This sliding bar pushes a lathe chuck's jaw inward. Datum: chuck axis and front face, depths running back.

The bar lies in a pocket 34 mm wide and 118 mm long with 8.5 mm corners, centred on the jaw and 66.5 mm from the axis. The pocket's floor is 21.5 mm deep; a rotating ring closes it at 63.1 mm. Travel is 52 mm, square to the jaw.

The jaw is 25.96 mm wide, its underside 24 mm deep. It has grooves 2.86 mm wide and 2.7 mm deep, every 6 mm along the jaw and 19.5° off the bar's travel. At one end of travel the jaw must be free; from 25 mm onward it must carry 61.7 kN. At the free end a lock holds the jaw with a groove crossing its middle 95.88 mm from the axis.

Behind, a pivoting block, 13.8 mm thick with a 24 mm bore, drives the bar with 43 kN, centred 62 mm from the axis. The bar runs in grease. We need 3,000 a year.

Teeth that slide under load need a hard skin and a tough root, so the bar is milled from 20MnCr5, case-hardened and ground.

Length follows from the pocket: 118 − 52 = 66 mm, and the pocket's ends stop it. Corners of 9 mm clear the pocket's 8.5 mm.

The teeth are 2.8 mm thick, for 0.06 mm of play in the grooves, and 2.7 mm high. They start 10 mm from the bar's middle. At the free end their noses stand 1.6 mm clear of the jaw; after 25 mm they cover 22 of its 26 mm. That is about 130 mm of tooth in all: 65 kN / (130 × 2.8) ≈ 180 MPa shear. Rounded, ramped noses lead them into the grooves.

A stud, 23.96 mm across and 11 mm long, enters the block. It sits 4.5 mm off the bar's centreline, toward the chuck axis. Loaded at half height, its root sees 43 kN × 5.5 mm / 1,357 mm³ ≈ 175 MPa.

The part in CadQuery (millimetres):

```python
"""Wedge bar. The origin is 66.5 mm from the chuck axis and 47 mm behind the front face, abreast of the stud.

x runs outward and z to the front; the bar advances toward -y.
"""

import cadquery as cq
from math import cos, radians, sin, tan

PLAY = 0.04  # off the shaft of a ground running fit
END_PLAY = 0.1
GUIDE_W = 26
RIM_Z = -47  # level of the bar's origin, from the front face
ROOM_Z = -63
PITCH, SLANT, TOOTH_H, TIP_GAP, TOOTH_W = 6, 19.5, 2.7, 0.25, 2.8
WEDGE = tan(radians(SLANT))
SEAT_Z = 6
BASE_H = 30
KEY_X = 66.5
BAR_W, BAR_L, BAR_R, TEETH_Y = 34, 66, 9, -10
STUD_X, STUD_D, STUD_H = 62, 24, 11
RAMP = 30
RING_Z = ROOM_Z - END_PLAY
BAR_TOP, BAR_BACK = SEAT_Z - BASE_H - TIP_GAP - RIM_Z, RING_Z + END_PLAY / 2 - RIM_Z
LOCK_X = 98
LOCK_Y = -6
GAP_X = LOCK_X + LOCK_Y * WEDGE  # from the chuck axis to a groove on the jaw's middle, as the lock holds the jaw
BAR_TEETH = [GAP_X - KEY_X - GUIDE_W / 2 * WEDGE - i * PITCH for i in range(7)]

outline = cq.Sketch().rect(BAR_W - PLAY, BAR_L).vertices().fillet(BAR_R).reset()

# round noses lead the teeth into the jaw
slant = radians(SLANT)
teeth = (
    cq.Workplane("XY", origin=(0, 0, BAR_TOP))
    .pushPoints([(x - BAR_L / 2 * sin(slant), TEETH_Y + BAR_L / 2 * cos(slant)) for x in BAR_TEETH])
    .slot2D(BAR_L + TOOTH_W, TOOTH_W, 90 + SLANT)
    .extrude(TOOTH_H)
    .intersect(cq.Workplane("XY", origin=(0, 0, BAR_TOP)).placeSketch(outline).extrude(TOOTH_H))
)

# ramps lead them under the pocket's floor
ramp = (
    cq.Workplane("YZ", origin=(0, TEETH_Y, BAR_TOP + TOOTH_H))
    .transformed(rotate=(0, 0, RAMP))
    .center(-TOOTH_W / 2, TOOTH_H / 2)
    .rect(TOOTH_W, TOOTH_H)
    .extrude(BAR_W, both=True)
)

stud = (
    cq.Workplane("XY", origin=(STUD_X - KEY_X, 0, BAR_BACK))
    .circle((STUD_D - PLAY) / 2)
    .extrude(-STUD_H)
    .faces("<Z")
    .edges()
    .chamfer(0.5)
)

bar = (
    cq.Workplane("XY", origin=(0, 0, BAR_BACK))
    .placeSketch(outline)
    .extrude(BAR_TOP - BAR_BACK)
    .union(teeth.cut(ramp))
    .union(stud)
)

result = bar
```
